At the end of each arm of a spraying drone, two motors stand base to base, above and below a round carbon tube. Two identical mounts clamp the tube between them; design that mount. The datum is where the tube's axis crosses the motors' axis.

- Tube: 50 mm outside, 2 mm wall. It must not slip or turn, and the mount must set the motor's tilt about it.
- Motor: flat base at 56 mm from the datum, held by four M5 screws at ±24 mm along the tube and ±15 mm across. They reach 10.5 mm in. In the base's middle the head of the motor's hollow axle, 28 mm across, stands 2.5 mm out toward the tube, and needs room.
- A hose and a cable pass along the motor's axis from the tube, through a 19 mm bore in the motor.
- Cover: one M4 screw enters each side, 46 mm out and 4.2 mm above the tube's axis, at +12 mm along the tube on one side and −12 mm on the other.
- Thrust 223 N and torque 15.3 N m at peak.
- 240,000 a year.

Seen along the tube, everything this mount needs is one profile: a saddle, two clamp flanges, legs and a plate for the motor. So I extrude it in 6061-T6 and cut it into 70 mm lengths. At 240,000 a year that saves milling a block, and wrought metal takes threads well.

The legs are about 3 mm thick and slant in from the flanges to the plate, with a cross of webs between them. A milled slot 34 mm wide takes out the middle above the saddle. It leaves two arches under the motor's screws, and with a 22 mm hole it opens the way for hose and cable.

The flanges stop 0.5 mm short of the tube's mid-plane. The two mounts therefore close on the tube, not on each other. Each has clearance holes on one side and M5 threads on the other, so one part serves both places. Friction alone would not set the tilt, so a reamed 5 mm hole takes a dowel into the tube's wall.

CAD program (CadQuery, mm):

```python
"""Motor mount."""

import cadquery as cq

DOWEL_GRIP = 0.025  # a hole that keeps a dowel is reamed this much under size
TUBE_D = 50
MOUNT_H, MOUNT_HALF, MOUNT_GAP, MOUNT_FLANGE, MOUNT_WIDE = 56, 35, 0.5, 8, 46
MOUNT_SLOT, MOUNT_SLOT_FLOOR, HOSE_HOLE = 17, 28, 22
CLAMP_SCREW, MOTOR_SCREW, COVER_SCREW = (26, 40), (24, 15), (12, 4.2)
POD_PIN, POD_PIN_X, POD_PIN_Z = (5, 32), -26, 22.5  # a dowel in each half enters the jig-drilled tube, and sets the rotors' tilt
MOTOR_SCREWS = [(a * MOTOR_SCREW[0], b * MOTOR_SCREW[1]) for a in (1, -1) for b in (1, -1)]
PITCH = {3: 0.5, 4: 0.7, 5: 0.8, 6: 1, 8: 1.25, 10: 1.5}


def along_tube():
    return cq.Workplane("YZ", origin=(-MOUNT_HALF, 0, 0))


def outline(points, radius):
    """A polygon with round corners, drawn along the whole mount."""
    return along_tube().polyline(points).close().extrude(2 * MOUNT_HALF).edges("|X").fillet(radius)


def mount_section():
    """Seen along the tube: saddle, clamp flanges, two slanted legs, and a cross between them under the motor's plate."""
    half = [(MOUNT_WIDE, MOUNT_GAP), (MOUNT_WIDE, MOUNT_FLANGE), (34.5, MOUNT_FLANGE), (34.5, 15), (21, 45), (23, 52), (33, 53), (33, MOUNT_H)]
    voids = [[(-9, 52.8), (9, 52.8), (0, 43.5)], [(-8, 29.5), (8, 29.5), (0, 39)]]
    for s in (1, -1):
        voids += [[(s * y, z) for y, z in ((2.4, 41.2), (8.5, 47.5), (11, 44), (17.8, 44), (31.3, 14), (31.3, 9), (27, 9), (23, 17), (16, 24))]]
    body = outline(half + [(-y, z) for y, z in half[::-1]], 0.8)
    body = body.cut(along_tube().circle(TUBE_D / 2).extrude(2 * MOUNT_HALF))
    for v in voids:
        body = body.cut(outline(v, 1))
    return body


def drill(points, top, d, depth):
    """Flat-ended holes, straight down from a level."""
    return cq.Workplane("XY", origin=(0, 0, top)).pushPoints(points).circle(d / 2).extrude(-depth)


def blind_thread(origin, d, depth):
    """A tapped hole towards -Y; its core hole runs on for three pitches."""
    core, end = (d - PITCH[d]) / 2, depth + 3 * PITCH[d]
    return (
        cq.Workplane("XY", origin=origin)
        .polyline([(0, 1), (d / 2, 1), (d / 2, -depth), (core, -depth), (core, -end), (0, -end - 0.6 * core)])
        .close()
        .revolve(360, (0, 0, 0), (0, 1, 0))
    )


cover_hole = blind_thread((COVER_SCREW[0], MOUNT_WIDE, COVER_SCREW[1]), 4, 9)

mount = (
    mount_section()
    .cut(
        cq.Workplane("XY", origin=(0, 0, MOUNT_SLOT_FLOOR))
        .rect(2 * MOUNT_SLOT, 100)
        .extrude(MOUNT_H - MOUNT_SLOT_FLOOR)
    )
    .cut(cq.Workplane("XY").circle(HOSE_HOLE / 2).extrude(MOUNT_H))
    .cut(drill(MOTOR_SCREWS, MOUNT_H, 5, 13))
    .cut(drill([(s * CLAMP_SCREW[0], CLAMP_SCREW[1]) for s in (1, -1)], MOUNT_FLANGE, 5.5, 9))
    .cut(drill([(s * CLAMP_SCREW[0], -CLAMP_SCREW[1]) for s in (1, -1)], MOUNT_FLANGE, 5, 9))
    .cut(cover_hole)
    .cut(cover_hole.rotate((0, 0, 0), (0, 0, 1), 180))
    .cut(drill([(POD_PIN_X, 0)], MOUNT_H, POD_PIN[0] - DOWEL_GRIP, MOUNT_H - POD_PIN_Z))
)

result = mount
```
